Design the lid of the robot's body. It sheds rain, lets warm air out under the solar roof, and gives access to the electronics. Origin: the body's centre, level with the tops of four frame posts at x ±340, y ±170, each with an M6 thread.

Two roof rails, 20 mm wide, stand on the lid over the posts; their screws clamp it. The electronics box's cover, 436 × 316 mm and centred at x = 10, must lift out between the rails with the lid in place.

The body's end walls reach z = −63.5 at x ±460 and are 400 mm wide there. Side covers stand at y ±250. A rear camera pod with a 45° foot seats at x −428, z −30.5, with two 3.5 mm tapping screws 34 mm apart and a 14.5 mm plug between them. 20 a year, with no mould.

Without a mould, the lid has to be a folded one. I cut it from 1.5 mm 5052 as an octagon with eight flaps and bend them down from the top, so one blank makes the whole piece.

The top is 792 × 400 mm. The flaps fall 63 mm to a foot of 918 × 475 mm, which stays 12.5 mm inside the side covers. They are cut square to the sheet, so at the ends their inner edge hangs 0.85 mm lower than the outer one. With the outer edge 1 mm above the end walls, the inner edge would clear them by only 0.15 mm, and the paint on both can fill that. So all eight flaps end 0.85 mm higher, which gives the inner edge its 1 mm. The end flaps slope at 45°, so the camera pod sits flat on the rear one. It gets two 4 mm holes and a 16 mm hole for the plug.

The rails leave 320 mm between them. The hatch is 318 mm wide, just enough for the 316 mm cover, and 600 mm long, with room for hands. It stays open for the warm air, since the roof keeps rain off. Its edges are broken on both faces. The posts' screws have 7 mm holes, to allow for the welded frame. The shell is brushed and powder coated white.

The model, in CadQuery:

```python
"""Top shell. A faceted lid, about the middle of its top: z = 0 is the outer face, 1.5 mm above the brief's origin on the posts."""

import math
import cadquery as cq

SIDES = (-1, 1)  # right, left
THIN = 1.5
WIDE_CLEAR = 7  # for M6 screws into a weldment
PLUG_HOLE = 16
EDGE = 0.3
MIDDLE = 80
BODY_LENGTH, BODY_HALF, CORNER, WAIST = 920, 250, 50, 513
BODY_REAR = MIDDLE - BODY_LENGTH / 2
END_HALF = BODY_HALF - CORNER
SHELL_TOP, SHELL_FOOT, SHELL_HALF, SHELL_TOP_HALF, SHELL_TOP_CORNER = 578, WAIST + 1, 238, 200, 27
SHELL_RADIUS, HATCH_L, HATCH_W = 4, 600, 318  # the hatch lies between the roof rails: the box's lid comes out through it, and its warm air too
ROOF_Y = 170
ROOF_SCREW_X = 340
POD_Z = 546
POD_SCREW_Y = 17
POD_X = BODY_REAR + POD_Z - SHELL_FOOT
SEAM, RELIEF = 0.3, 1.5


def sides_of(ring):
    return list(zip(ring, ring[1:] + ring[:1]))


def ways_of(ring):
    return [(b - a).normalized() for a, b in sides_of(ring)]


def inset(ring, normal, setbacks):
    """The corners of a facet after each of its sides is moved inward by its setback."""
    ways = ways_of(ring)
    return [
        p + (ways[i] * setbacks[i - 1] - ways[i - 1] * setbacks[i]) * (1 / ways[i - 1].cross(ways[i]).dot(normal))
        for i, p in enumerate(ring)
    ]


def octagon(x, y, cut, z):
    return [
        cq.Vector(*p, z)
        for p in [(x, cut - y), (x, y - cut), (x - cut, y), (cut - x, y), (-x, y - cut), (-x, cut - y), (cut - x, -y), (x - cut, -y)]
    ]


drop = SHELL_TOP - SHELL_FOOT
top = octagon(BODY_LENGTH / 2 - drop, SHELL_TOP_HALF, SHELL_TOP_CORNER, 0)
foot = octagon(BODY_LENGTH / 2, SHELL_HALF, SHELL_HALF - END_HALF, -drop)
trim = (THIN - EDGE) * math.cos(math.radians(45)) / drop  # the flaps are cut square to the sheet: this share off their fall keeps their inner edge up at SHELL_FOOT
foot = [low + (high - low) * trim for high, low in zip(top, foot)]

up = cq.Vector(0, 0, 1)
ways = ways_of(top)
flaps = [[c, d, b, a] for (a, b), (c, d) in zip(sides_of(top), sides_of(foot))]
normals = [way.cross(a - c).normalized() for way, a, c in zip(ways, top, foot)]
angles = [up.getAngle(n) for n in normals]
bend_setbacks = [(SHELL_RADIUS + THIN) * math.tan(angle / 2) for angle in angles]
# between each flap and the next
seam_setbacks = [THIN * math.tan(n.getAngle(m) / 2) + SEAM for n, m in sides_of(normals)]

# the level sheet, its corners relieved between the bends
roof = inset(top, up, bend_setbacks)
corners = []
for i, p in enumerate(roof):
    corners += [p - ways[i - 1] * RELIEF, p + ways[i] * RELIEF]
shell = (
    cq.Workplane("XY")
    .polyline([(p.x, p.y) for p in corners])
    .close()
    .extrude(-THIN)
    .edges("#Z")
    .filter(lambda e: e.Length() < 2 * RELIEF)
    .chamfer(EDGE)
)

for i, (ring, n, way) in enumerate(zip(flaps, normals, ways)):
    ring = inset(ring, n, [0, seam_setbacks[i], bend_setbacks[i], seam_setbacks[i - 1]])
    flap = (
        cq.Workplane(obj=cq.Solid.extrudeLinear(cq.Wire.makePolygon(ring, close=True), [], n * -THIN))
        .edges()
        .filter(lambda e: e.Length() > 2 * THIN and e.Center().z < -drop / 4)
        .chamfer(EDGE)
    )

    # the short ends of the bends are drawn square
    root = roof[i]
    start = max(RELIEF, (ring[3] - root).dot(way))
    end = min((roof[(i + 1) % len(roof)] - root).dot(way) - RELIEF, (ring[2] - root).dot(way))
    bend = (
        cq.Workplane(cq.Plane(origin=root, xDir=way, normal=way.cross(up)))
        .moveTo((start + end) / 2, -THIN / 2)
        .rect(end - start, THIN)
        .revolve(math.degrees(angles[i]), (0, -SHELL_RADIUS - THIN, 0), (1, -SHELL_RADIUS - THIN, 0))
    )
    shell = shell.union(bend).union(flap)

shell = shell.cut(
    cq.Workplane("XY").rarray(2 * ROOF_SCREW_X, 2 * ROOF_Y, 2, 2).circle(WIDE_CLEAR / 2).extrude(-THIN)
)

# the hatch, its edges broken on both faces
shell = (
    shell.cut(cq.Workplane("XY").rect(HATCH_L, HATCH_W).extrude(-THIN).edges("|Z").fillet(15))
    .edges("not |Z")
    .filter(lambda e: abs(e.Center().x) < HATCH_L / 2 + 1 and abs(e.Center().y) < HATCH_W / 2 + 1)
    .chamfer(EDGE)
)

# the shell's rear facet, about the camera's axis
pod = cq.Plane(origin=(POD_X - MIDDLE, 0, POD_Z - SHELL_TOP), xDir=(0, 1, 0), normal=(-1, 0, 1))
shell = shell.cut(
    cq.Workplane(pod).pushPoints([(s * POD_SCREW_Y, 0) for s in SIDES]).circle(4 / 2).extrude(-THIN)
)
shell = shell.cut(cq.Workplane(pod).circle(PLUG_HOLE / 2).extrude(-THIN))

result = shell
```
